To cool a load of liquid quickly, cold water runs through coils round the outside of a steriliser's chamber. Each chamber has two such coils, one above the other, so 600 are needed a year. The shell is upright, 406 mm outside. Measure from its axis and from the centre of the coil's lower end. The next coil starts 160 mm higher. Both ends connect at the rear, 165 mm behind the axis, one on each side of the shell and the upper one 140 mm above the lower. Compression elbows for 10 mm tube grip them there. Lagging covers the coil out to a radius of 238 mm. Together the coils take about 420 W over 45 minutes. Water enters at the top and must run out when the valve shuts, because the wall reaches 140 °C in the next cycle. Tube is sold in 6 m lengths.

Half of 420 W, about 210 W, has to pass from the shell into each coil through solder, so the tube must lie close to the wall all the way round. It is wound to a mean radius of 208.05 mm, which leaves 0.05 mm for the solder.

Three and a half turns bring the two ends out on opposite sides, both pointing to the rear. At a pitch of 40 mm they rise the 140 mm between the elbows, and the turns fall steadily, so water can run out of them. But the shut valve lets no air in behind it, and water can hang in an 8 mm bore as in a straw with a finger on its end. The feed therefore needs a vacuum breaker at its highest point, the upper coil's top elbow. The elbows' designer is asked to make that one a tee, with a brass G1/4 breaker for 140 °C on its upper branch. The upper coil feeds the lower, so one breaker lets air into both. The top turn ends 10 mm below the next coil.

The straight tails reach 165 mm behind the axis. About 49 mm of each stands out of the lagging, enough for the elbow to grip. In all the coil takes 3.5 × 1,308 + 2 × 165 mm, or 4.9 m, so one stock length makes it without a joint.

The tube is 10 × 1 mm, in soft copper. The chamber's own 316 stainless is the wrong metal here. Above about 60 °C the chlorides in tap water can crack it, and drops left in the coil dry on a wall at 140 °C and concentrate them. Copper tube is not cracked by chlorides and takes solder readily. Its bend radius is about 20 times its diameter, so it winds without flattening. Copper also carries the wall's heat along the tails to the elbows, where stainless could crack too, so their designer is asked for brass ones.

The model, in OpenSCAD:

```openscad
// Cooling coil, of soft copper tube.

$fn = 96;

BORE_R = 200;
WALL = 3;
PIPE_D = 10;
PIPE_WALL = 1;
COIL_R = BORE_R + WALL + PIPE_D / 2 + 0.05;
COIL_PITCH = 40;
COIL_TURNS = 3.5;
COIL_TAIL = 165;
ARC_STEP = 1.8;  // largest bend between two rings of the pipe, degrees
X = [1, 0, 0];
Y = [0, 1, 0];
Z = [0, 0, 1];

function polar(r, angle, z = 0) = [r * cos(angle), r * sin(angle), z];
function unit(v) = v / norm(v);
function last(list) = list[len(list) - 1];

// A path is a list of stations, each [point, unit tangent].
// The stations of the arc that leaves station s along its tangent and ends at point q, without s itself.
function tangent_arc(s, q) =
    let (
        chord = q - s[0],
        along = chord * s[1],
        across = chord - along * s[1],
        n = unit(across),
        half = atan2(norm(across), along),
        r = norm(chord) / (2 * sin(half)),
        steps = ceil(2 * half / ARC_STEP)
    )
    [for (i = [1 : steps])
        let (a = 2 * half * i / steps)
        [s[0] + r * (sin(a) * s[1] + (1 - cos(a)) * n), cos(a) * s[1] + sin(a) * n]];

// An easing arc from station s to the level direction, then a straight run.
function leg(s, level, length) =
    let (ease = tangent_arc(s, s[0] + s[1] + level))
    concat(ease, [[last(ease)[0] + level * (length - 2), level]]);

function winding(s, radius, pitch, angle, arcs, k = 1) =
    k > arcs ? [] :
    let (
        turn = angle * k / arcs,
        arc = tangent_arc(s, polar(radius, turn, pitch * turn / 360))
    )
    concat(arc, winding(last(arc), radius, pitch, angle, arcs, k + 1));

// The path of a right-hand coil about z, in tangent arcs, with a level leg at each end.
function coiled(radius, pitch, angle, legs) =
    let (
        arcs = 2 * ceil(angle / 120),
        way = unit([0, 2 * PI * radius, pitch]),
        start = [X * radius, way],
        first = leg([start[0], -way], -Y, legs[0]),
        turns = winding(start, radius, pitch, angle, arcs)
    )
    concat(
        [for (i = [len(first) - 1 : -1 : 0]) [first[i][0], -first[i][1]]],
        [start],
        turns,
        leg(last(turns), polar(1, angle + 90), legs[1])
    );

function quad(a, b, c, d) = [[a, b, c], [a, c, d]];

// Tube along a path that never runs vertically.
module swept(path, d, wall) {
    n = $fn;
    end = len(path) - 1;

    function outer(k, i) = 2 * n * k + i % n;
    function inner(k, i) = outer(k, i) + n;

    points = [
        for (s = path)
            let (u = unit(cross(s[1], Z)), v = cross(u, s[1]))
            for (r = [d / 2, d / 2 - wall], i = [0 : n - 1])
                s[0] + r * (cos(360 * i / n) * u + sin(360 * i / n) * v)
    ];
    walls = [
        for (k = [0 : end - 1], i = [0 : n - 1])
            each concat(
                quad(outer(k, i), outer(k, i + 1), outer(k + 1, i + 1), outer(k + 1, i)),
                quad(inner(k, i), inner(k + 1, i), inner(k + 1, i + 1), inner(k, i + 1))
            )
    ];
    ends = [
        for (i = [0 : n - 1])
            each concat(
                quad(inner(0, i), inner(0, i + 1), outer(0, i + 1), outer(0, i)),
                quad(inner(end, i), outer(end, i), outer(end, i + 1), inner(end, i + 1))
            )
    ];
    polyhedron(points, concat(walls, ends), convexity = 10);
}

swept(coiled(COIL_R, COIL_PITCH, 360 * COIL_TURNS, [COIL_TAIL, COIL_TAIL]), PIPE_D, PIPE_WALL);
```
